The right thigh of a toy robot closes round two blocks with this half, on the side toward the other leg; the robot's middle is 35 mm from the thigh's mid-plane. Heights are from the floor. The hip block's end plate lies at 196.8 to 198.7 mm, 26 mm wide on a 23 mm neck, from 9 mm ahead of the leg's middle to 14 mm behind. The knee block's plate lies at 147.9 to 149.6 mm, 26.4 mm wide on a 22 mm neck, from 7 mm ahead to 11 mm behind. A strut 11 mm wide and 5.4 mm deep passes through, centred 7.5 mm behind the middle, and comes 0.4 mm nearer in stride; when the knee bends, it swings 5 mm further back at the thigh's lower end. Leads pass in front. A front plate has 3 mm pegs in the mid-plane at 192 and 172 mm. A 20 N side push at the foot must not open the joints. We build 100,000 a year, and the half must come off for repair.

It is a moulded ABS half shell, 1.8 mm thick and 24 mm deep over its raised pad, which leaves the legs well apart. The side push bends the hip joint with 20 × 197 = 3.9 N m, or about 150 N at each edge of a 26 mm plate. So each plate's end sits in a frame of 1.2 mm ribs that follows its tapered outline, with 0.04 mm or less a side, and can't rock.

Two screws, at 180 and 156 mm, go in from this side, where the other leg hides them. They stand on the leg's middle line. The 8.2 mm well bodies end 4.1 mm behind it and the strut starts at 4.8, so 0.3 mm is left in stride. The front plate is cemented to the outer half and wraps round this one, so for repair it must be prised off before the half comes free. The leg must come off the hip first: the thighs stand 2 × (35 − 24) = 22 mm apart, too close for a driver to enter the wells.

Half holes in the seam take the front plate's pegs. A notch low in the back gives the strut room when the knee bends. The pad on the side and two stepped shields at the back are there for looks.

The part in build123d (millimetres):

```python
"""Right thigh inner, lying on its seam: X runs backward from the leg's middle, Y up from the floor, Z from the thigh's mid-plane toward the other leg."""

import math
from functools import cache
from build123d import *

WALL = 1.8
RIB = 1.2
DRAFT = 0.8
GAP = 0.1  # a side, between pieces that sit still
SNUG = 0.02  # a side, round a tenon
PEG = 3  # pegs have GAP of play on diameter, and are cemented
PILOT = 2
SCREW_CLEAR = 2.8
PILOT_DEEP = (7.2, 15)
BOSS, WELL, WELL_BOSS = 5.5, 5.4, 8.2
SPIGOT, SEAT = 1, 1.6  # a boss enters its well's foot by SPIGOT; the screw's head bears SEAT further on
LINE_DEEP = 0.5
KNEE_Y = 2
TENON = 1.7
HIP_DEEP = (17, 14)
HIP_NECK = (11.5, 12)
HIP_TENON = 196.9
THIGH = [(145.5, -16, 16.5, 17.5, 0.85, 0), (155, -17.8, 18, 19.6, 0.82, 0), (168, -20, 20, 22, 0.78, 0), (182, -21.5, 21.5, 23, 0.75, 0), (194, -20.3, 20.5, 22, 0.76, 0), (201, -17.2, 18.5, 19.3, 0.8, 0)]
THIGH_CUFF = [(145.2, -16.5, 17, 18, 0.85, 0), (149.5, -17.4, 17.8, 19.1, 0.84, 0)]
THIGH_PAD = [(0, 197), (8, 193.5), (11.5, 183), (9.5, 170), (5, 162.5), (0, 160)]
THIGH_CREASES = [[(0, 200.2), (9, 199.6), (15.6, 198.4), (16.8, 192), (14.4, 184), (8.5, 176), (0, 172.4)], [(0, 199.4), (6, 199), (11.4, 197.6), (11.6, 193), (7.5, 185), (4, 180.6), (0, 179)]]  # two shields, one on the other, on its back
THIGH_PEGS = (192, 172)
THIGH_SCREWS = [(0, 180), (0, 156)]
KNEE_TONGUE = (11, 9)
KNEE_TENON = 147.9


def tan(degrees):
    return math.tan(math.radians(degrees))


def both_sides(half):
    """A whole outline from its right half."""
    return half + [(-x, y) for x, y in half[::-1] if x]


def post(x, y, z0, z1, d, draft=DRAFT):
    """A round boss or hole, d across at z0, that widens toward z1."""
    foot = Plane((x, y, z0), x_dir=(0.6, 0.8, 0), z_dir=(0, 0, z1 - z0))
    high = abs(z1 - z0)
    return Solid.make_cone(d / 2, d / 2 + high * tan(draft), high, foot) if draft else Solid.make_cylinder(d / 2, high, foot)


def rod(start, end, d):
    """A plain cylinder between two points."""
    way = Vector(end) - Vector(start)
    return Solid.make_cylinder(d / 2, way.length, Plane(start, z_dir=way))


def block(foot, head):
    """The flat-sided solid between two polygons."""
    sides = [[foot[k - 1], foot[k], head[k], head[k - 1]] for k in range(len(foot))]
    return Solid(Shell([Face(Wire.make_polygon(corners)) for corners in (foot, head, *sides)]))


def bar(x0, x1, y0, y1, z0, z1, draft=DRAFT):
    """A rib or pocket with these sizes at z0, that widens toward z1."""
    out = abs(z1 - z0) * tan(draft)
    (x0, x1), (y0, y1) = sorted((x0, x1)), sorted((y0, y1))
    return block(*([(x0 - e, y0 - e, z), (x1 + e, y0 - e, z), (x1 + e, y1 + e, z), (x0 - e, y1 + e, z)] for z, e in ((z0, 0), (z1, out))))


def widened(points, by):
    """A closed outline moved outward."""
    turn = math.copysign(1, sum(a[0] * b[1] - a[1] * b[0] for a, b in zip(points, points[1:] + points[:1])))
    ways = [(Vector(c) - Vector(b)).normalized() + (Vector(b) - Vector(a)).normalized() for a, b, c in zip(points[-1:] + points, points, points[1:] + points[:1])]
    return [(x + turn * by * w.Y / w.length, y - turn * by * w.X / w.length) for (x, y), w in zip(points, ways)]


def contour(points, z, like):
    """A smooth closed curve at height z, paced like the outline that it comes from."""
    run = [0]
    for a, b in zip(like, like[1:] + like[:1]):
        run.append(run[-1] + math.dist(a, b))
    return Wire(Edge.make_spline([(x, y, z) for x, y in points], periodic=True, parameters=run))


def prism(points, z0, z1, grow=0.0, draft=-1.0):
    """A smooth outline drawn from z0 to z1, that widens by draft on the way."""
    return Solid.make_loft([contour(widened(points, by), z, points) for z, by in ((z0, grow), (z1, grow + abs(z1 - z0) * tan(draft)))], ruled=True)


def slab(corners, z0, z1, grow=0.0, draft=-DRAFT):
    """A straight-sided outline drawn from z0 to z1, that widens by draft on the way."""
    rims = []
    for z, by in ((z0, grow), (z1, grow + abs(z1 - z0) * tan(draft))):
        mitres = [by / math.sin((Vector(a) - Vector(b)).get_angle(Vector(c) - Vector(b)) * math.pi / 360) for a, b, c in zip(corners[-1:] + corners, corners, corners[1:] + corners[:1])]
        rims.append([(*widened(corners, m)[k], z) for k, m in enumerate(mitres)])
    return block(*rims)


def eased(rows, count=14):
    """Rows at even steps, on curves that pass through the given ones and never overshoot them."""
    steps = [math.hypot(b[0] - a[0], max(abs(v - u) for u, v in zip(a[1:], b[1:]))) for a, b in zip(rows, rows[1:])]
    rates = [[(v - u) / h for u, v in zip(a, b)] for a, b, h in zip(rows, rows[1:], steps)]
    slopes = [rates[0], *([2 * p * q / (p + q) if p * q > 0 else 0 for p, q in zip(a, b)] for a, b in zip(rates, rates[1:])), rates[-1]]
    out = []
    for i in range(count):
        s, k = i * sum(steps) / (count - 1), 0
        while k < len(steps) - 1 and s > steps[k]:
            s, k = s - steps[k], k + 1
        t, h = s / steps[k], steps[k]
        out.append([(1 + 2 * t) * (1 - t) ** 2 * a + t * (1 - t) ** 2 * h * p + t * t * (3 - 2 * t) * b + t * t * (t - 1) * h * q for a, b, p, q in zip(rows[k], rows[k + 1], slopes[k], slopes[k + 1])])
    return out


def limb(rows, grow=0.0, ends=(0, 0), base=0.0):
    """Half a limb, lofted along Y through arches that stand on Z = base. grow moves its skin out, ends lengthen it."""
    rows, arches = eased(rows, 10), []
    first, last = rows[0][0], rows[-1][0]
    for k, (y, x0, x1, high, full, slant) in enumerate(rows):
        before, after = rows[max(k - 1, 0)], rows[min(k + 1, len(rows) - 1)]
        x0, x1, high = (v + way * grow * min(math.hypot(1, (after[i] - before[i]) / (after[0] - before[0])), 1.5) for i, v, way in ((1, x0, -1), (2, x1, 1), (3, high, 1)))
        share = (y - first) / (last - first)
        y += ends[1] * share - ends[0] * (1 - share)
        mid, half, lean = (x0 + x1) / 2, (x1 - x0) / 2, full * high * tan(1.5)
        poles = [(x0 + base * tan(1.5), base), (x0 + lean, full * high), (mid - full * (half - lean), high), (mid + full * (half - lean), high), (x1 - lean, full * high), (x1 - base * tan(1.5), base)]
        poles = [Vector(x, y + slant * x + (1 - 2 * share) * z * tan(1.5), z) for x, z in poles]
        arches.append(Wire([Edge.make_bspline(poles, [0, 0, 0, 0, 0.5, 0.5, 1, 1, 1, 1], 3), Edge.make_line(poles[-1], poles[0])]))
    return Solid.make_loft(arches)


def turned(profile, axis=Axis.Z, arc=360):
    """A profile of (radius, along) points turned about an axis; half a turn about X or Y lies above the seam."""
    place = {"Z": lambda r, a: (r, 0, a), "X": lambda r, a: (a, r, 0), "Y": lambda r, a: (-r, a, 0)}["XYZ"[tuple(axis.direction).index(1)]]
    return Solid.revolve(Face(Wire.make_polygon([place(*p) for p in profile])), arc, axis)


def roof(solid, x, y):
    """The height of a solid's top over a point."""
    return max((point.Z for point, _ in solid.find_intersection_points(Axis((x, y, -60), (0, 0, 1)))), default=0)


def bosses(points, rear, meet=0.0, top=45):
    """Screw bosses of the outer half or, with rear set, the bodies of the wells that face them in the inner half."""
    return [post(x, y, meet, top, WELL_BOSS if rear else BOSS) for x, y in points]


def spigots(points, meet=0.0):
    """What stands proud of each boss and locates the halves."""
    return [post(x, y, meet - SPIGOT, meet, BOSS - 1.2, 0) for x, y in points]


def pilot(x, y, z0, z1):
    """A tapered hole for a tapping screw, open at z0."""
    return post(x, y, z0, z1, PILOT + 0.08, -DRAFT)


def pilots(points, room, start=-SPIGOT):
    """Pilot holes, cored to the wall's level where a core pin can reach so far."""
    floors = [min(roof(room, x + u, y + v) for u, v in ((1, 0), (-1, 0), (0, 1), (0, -1))) for x, y in points]
    return [pilot(x, y, start, start + min(max(floor - start, PILOT_DEEP[0]), PILOT_DEEP[1])) for (x, y), floor in zip(points, floors)]


def wells(points, meet=0.0, top=45):
    """For each screw of the inner half: the spigot's recess, the clearance hole and the well for head and driver."""
    recess, seat, far = (BOSS - 1.2) / 2 + GAP, meet + SPIGOT + SEAT, WELL / 2 + (top - meet) * tan(DRAFT)
    profile = [(0, meet - 1), (recess, meet - 1), (recess, meet + SPIGOT + GAP), (SCREW_CLEAR / 2, meet + SPIGOT + GAP), (SCREW_CLEAR / 2, seat), (WELL / 2, seat), (far, top), (0, top)]
    return [Pos(x, y) * Rot(0, 0, 53) * turned(profile) for x, y in points]


def screw_holes(points, rear, room):
    return wells(points) if rear else pilots(points, room)


def tenon_seat(corners, z0, top=26):
    """A frame of ribs that follows a drafted tenon's outline, so that the tenon can't rock."""
    return slab(corners, z0, top, SNUG + RIB, 0.6) - slab(corners, z0, z0 + 6, SNUG + 0.02, -0.6)


@cache
def thigh_skin(grow=0.0):
    return limb(THIGH, grow)


@cache
def thigh(inner):
    """Half of a thigh. The tenons (end plates) of hip block and knee block are trapped in its ends, and cemented in the outer half."""
    low, top = THIGH[0][0], THIGH[-1][0]
    (neck, neck_front), rear, (tongue, deep) = HIP_NECK, HIP_DEEP[1], KNEE_TONGUE
    room = limb(THIGH, -WALL, (-WALL, -WALL), -1)
    hip_taper, knee_taper = (rear + neck_front - 3) * tan(0.55), deep * tan(0.55)
    hip = [(rear, HIP_TENON - 0.1), (rear, HIP_TENON + TENON + 0.1), (3 - neck_front, HIP_TENON + TENON + 0.1 - hip_taper), (3 - neck_front, HIP_TENON - 0.1 + hip_taper)]
    knee = [(KNEE_Y + x, y) for x, y in both_sides([(0, KNEE_TENON + TENON), (deep, KNEE_TENON + TENON - knee_taper), (deep, KNEE_TENON + knee_taper), (0, KNEE_TENON)])]
    with BuildPart() as hollow:
        add(room)
        add(bosses(THIGH_SCREWS, inner), mode=Mode.SUBTRACT)
        add([tenon_seat(hip, neck + GAP), tenon_seat(knee, tongue + GAP)], mode=Mode.SUBTRACT)
        add(bar(-2.5, 2.5, KNEE_TENON + TENON + 0.6, THIGH_SCREWS[1][1], tongue + GAP, 26), mode=Mode.SUBTRACT)
    with BuildPart() as part:
        add([thigh_skin(), limb(THIGH_CUFF)])
        add(thigh_skin(1.1) & prism(both_sides(THIGH_PAD), 10, 30))
        add([thigh_skin(k * LINE_DEEP) & Rot(0, 90, 0) * prism(both_sides(outline), 10, 30) for k, outline in enumerate(THIGH_CREASES, 1)])
        add(hollow, mode=Mode.SUBTRACT)
        add([bar(-neck_front - GAP, rear + GAP, top - 3, top + 2, neck + GAP, -1), bar(KNEE_Y - deep - GAP, KNEE_Y + deep, low - 2, low + 2.5, tongue + GAP, -1)], mode=Mode.SUBTRACT)
        add([bar(KNEE_Y + deep - 1, 25, low - 2, low + 4.5, tongue - 1, -1, 8)] + [rod((-25, z, 0), (-12, z, 0), PEG + GAP) for z in THIGH_PEGS], mode=Mode.SUBTRACT)
        if not inner:
            add(spigots(THIGH_SCREWS))
        add(screw_holes(THIGH_SCREWS, inner, room), mode=Mode.SUBTRACT)
    return part.part


result = thigh(inner=True)
```
